- Two of these tell a machine's control that the mould clamp has reached either end of its travel. Each holds one proximity switch under a sliding platen's sole.
- Bed beam: its vertical inner side is the datum for width. Its top is 420 mm above the floor.
- Target: the sole's flat underside, 540 mm above the floor, sliding along the beam.
- Switch: M18 x 1, pointing up, 45 mm from the beam's side. Its lock nut bears from below, 27 mm under the sensing face. Gap to the sole: 3 mm.
- Rail carriages pass above the beam, with their edges 15 mm back from its inner side.
- The nut must be reachable with a spanner from below.
- Load: only the switch, 0.06 kg, and its lead.
- 80 a year, in a dusty hall.

The switch has to sit higher than the beam and to one side of it, clear of the carriages. An angle of folded sheet does that in one piece.

It is 5 mm S235, laser-cut 50 mm wide, bent once and welded to the beam. The thickness gives the M18 x 1 thread five turns, so a single nut underneath locks the switch.

The horizontal leg's underside lies at 540 − 3 − 27 = 510 mm above the floor. The nut runs freely on the switch's thread, so seating it does not set the gap. With the sole over the switch and the machine locked off, turn the switch to a 3 mm gauge, then tighten the nut.

The upright leg is 170 mm long below that level. Its lowest 80 mm overlaps the beam's side for welding, and the other 90 mm lifts the switch above the beam. The leg stays in line with the beam's inner side, which keeps it 15 mm from the passing carriages.

The horizontal leg reaches 70 mm out, leaving 16 mm of metal beyond the hole. Between the nut and the upright leg there is over 20 mm for a spanner.

The part in CadQuery (millimetres):

```python
"""Switch bracket. y = 0 is the beam's inner side; z = 0 is the horizontal leg's underside, 510 mm above the floor."""

import cadquery as cq

RAIL_TOP = 90
SWITCH_THREAD = (18, 1)
SWITCH_SEAT = 27
SWITCH_GAP = 3
FOOT_T = 20
BED_BOX = (200, 400, 10)
BED_TOP = FOOT_T + BED_BOX[1]
RAIL_PAD = (120, 30)
RAIL_Z = BED_TOP + RAIL_PAD[1]
SOLE_Z = RAIL_Z + RAIL_TOP
CLAMP_SWITCH_Y = 45

t = 5
low = BED_TOP - 80 - SOLE_Z + SWITCH_GAP + SWITCH_SEAT
far = CLAMP_SWITCH_Y + 25

result = (
    cq.Workplane("YZ")
    .polyline([(0, low), (0, t), (far, t), (far, 0), (t, 0), (t, low)])
    .close()
    .extrude(25, both=True)
    # The bend: inside radius t, outside radius 2 t
    .edges(cq.selectors.NearestToPointSelector((0, t, 0)))
    .fillet(t)
    .edges(cq.selectors.NearestToPointSelector((0, 0, t)))
    .fillet(2 * t)
    # Hole for the switch
    .faces(">Z")
    .workplane(origin=(0, CLAMP_SWITCH_Y, t))
    .hole(SWITCH_THREAD[0], t)
)
```
